The rear arm of a folding spraying drone carries a rotor and hides its leads and spray hose.

Datum: the fold's joint face; x outward along the arm.

- Root: a 36.8 mm spigot is bonded inside from x = 26 to 140, with a horizontal M5 cross bolt at x = 91.75.
- A locking sleeve slides on over either end. Its O-ring measures 39.3 mm inside.
- Rotor: axis at x = 680. Its 40 mm clamp grips from x = 638 to 718, and a 4 mm dowel enters from above at x = 655. Leads leave upward through a 20 mm opening at x = 690. A lamp closes the end at x = 725.
- An 8 mm hose enters from below at x = 109 and leaves at x = 612, slanting at 35°.
- Antenna leads in 5 mm bushes leave up and down at x = 182.
- Peak thrust: 216 N upward.
- Outdoor, rough transport; 800 a year.

Clamp and spigot call for a 40 mm tube with a 37 mm bore, so the question is whether a 1.5 mm wall will do, and in what. I take drawn aluminium 6061-T6: it bears bolts and dowels at drilled holes, and a knock shows as a dent.

The antenna holes sit in the most stressed fibres. There the moment is 216 N × 498 mm = 108 N m, and the net section sees 77 MPa. The holes' edges reach about 190 MPa at peak thrust, and somewhat more where they are chamfered, still below yield, but fatigue is to be tested.

The cross bolt's hole lies at mid-height, where bending stress is nil. The inner hose slot, 24 × 10 mm, falls where the spigot doubles the wall. The outer one, 20 × 10 mm, is close to the rotor, where the moment is small.

Both ends are turned to a 15° cone, 2.5 mm long, down to 38.7 mm. The sleeve's O-ring then starts over the edge without being cut. From the outer end, though, it must also cross the holes and slots, where it reaches 0.35 mm below the tube's surface. Sharp edges there could cut it, so all of them have a 0.5 mm chamfer on the outside, which ends at least 0.43 mm below the surface.

The part in build123d (millimetres):

```python
"""Rear arm."""

import math
from collections import namedtuple
from build123d import *

DOWN = (0, 0, -1)
LEFT = (0, -1, 0)
sin, cos, tan = (lambda a, f=f: f(math.radians(a)) for f in (math.sin, math.cos, math.tan))
Drilling = namedtuple("Drilling", "at along d depth tap thread", defaults=(0, 0))


def bored(at, along, d, depth):
    return Drilling(tuple(at), tuple(along), d, depth)


REAR_LENGTH = 680
TUBE_D, TUBE_WALL = 40, 1.5
TUBE_BORE = TUBE_D - 2 * TUBE_WALL
TUBE_LEAD_IN, TUBE_LEAD_ANGLE = 2.5, 15  # ISO 3601-2: the tube's ends are narrower than the bore of the sleeve's O-ring
RIM_CHAMFER = 0.5  # outside, on every hole and slot: the O-ring dips 0.35 into them as the sleeve slides on
KNUCKLE_HEAD = 26
SLEEVE_TO = 35
SLEEVE_TRAVEL = 52
CROSS_BOLT_X = SLEEVE_TO + SLEEVE_TRAVEL + 4.75  # it lies across, in the arm's neutral plane, and stops the sleeve
HOSE_IN_X = 109
HOSE_OUT_X = -68
HOSE_SLOT_W = 10
ROOT_SLOT, POD_SLOT = (HOSE_IN_X + 3, 24), (HOSE_OUT_X - 1, 20)  # middle and length of the hose slots
TUBE_END = 45
LEAD_X, LEAD_HOLE = 10, 20  # the leads' way up out of the tube
POD_PIN_X = -25
POD_PIN_HOLE = 4.1
ANTENNA_X = 182
BUSH_D = 5


def drill(holes):
    """Cuts the holes from the piece that is being built; threads stand at their major diameter."""
    for h in holes:
        mouth = Plane(h.at, z_dir=h.along).offset(-0.3)
        add(Solid.make_cylinder(h.d / 2, h.depth + 0.3, mouth), mode=Mode.SUBTRACT)
        if h.tap:
            add(Solid.make_cylinder(h.tap / 2, h.thread + 0.3, mouth), mode=Mode.SUBTRACT)


def outline(points, plane=Plane.XY, r=0, inset=0):
    """A polygon on a plane, moved in by inset, with its corners rounded to r."""
    area = sum(a[0] * b[1] - a[1] * b[0] for a, b in zip(points, [*points[1:], points[0]]))
    with BuildSketch(plane) as sketch:
        Polygon(*(points if area > 0 else points[::-1]), align=None)
        if inset:
            offset(amount=-inset, kind=Kind.INTERSECTION)
        if r:
            fillet(sketch.vertices(), r)
    return sketch.sketch


def turned(profile, axis=Axis.Z):
    """A solid of revolution from (radius, height) points."""
    with BuildPart() as part:
        points = profile if axis == Axis.Z else [(h, r) for r, h in profile]
        revolve(outline(points, Plane.XZ), axis=axis)
    return part.part


cross_hole = lambda x, d: bored((x, d / 2, 0), LEFT, 5.2, d + 3)


def hose_slot(x, length):
    with BuildSketch() as slot:
        with Locations((x, 0)):
            SlotOverall(length, HOSE_SLOT_W)
    return slot.sketch


def arm_holes(length):
    """From the joint face: the cross bolt, the pod's dowel, the leads' way to the pod, and the antenna leads."""
    r = TUBE_D / 2
    return [cross_hole(CROSS_BOLT_X, TUBE_D), bored((length + POD_PIN_X, 0, r), DOWN, POD_PIN_HOLE, 4), bored((length + LEAD_X, 0, r), DOWN, LEAD_HOLE, 9),
            *[bored((ANTENNA_X, 0, r), DOWN, BUSH_D, TUBE_D + 3)] * (length == REAR_LENGTH)]


def hose_slots(length):
    """The hose slants in through the tube's underside near the root, and out again at the pod."""
    return [ROOT_SLOT, (length + POD_SLOT[0], POD_SLOT[1])]


def tube_lead_in(end, out):
    """The cone on a tube's end that points along out (1 or -1), from its tip to the full diameter."""
    return [(TUBE_D / 2 - TUBE_LEAD_IN * tan(TUBE_LEAD_ANGLE), end), (TUBE_D / 2, end - out * TUBE_LEAD_IN)]


length = REAR_LENGTH

tip = length + TUBE_END
with BuildPart() as tube:
    # rolled by 45 degrees, so that the seam of the round faces misses all holes
    add(Rot(45, 0, 0) * turned([(TUBE_BORE / 2, KNUCKLE_HEAD), *tube_lead_in(KNUCKLE_HEAD, -1), *tube_lead_in(tip, 1)[::-1], (TUBE_BORE / 2, tip)], Axis.X))
    for slot in hose_slots(length):
        extrude(hose_slot(*slot), amount=-TUBE_D, mode=Mode.SUBTRACT)
    drill(arm_holes(length))
    outside = tube.faces().sort_by(SortBy.AREA)[-1]
    chamfer([edge for rim in outside.inner_wires() for edge in rim.edges()], RIM_CHAMFER)

result = tube.part
```
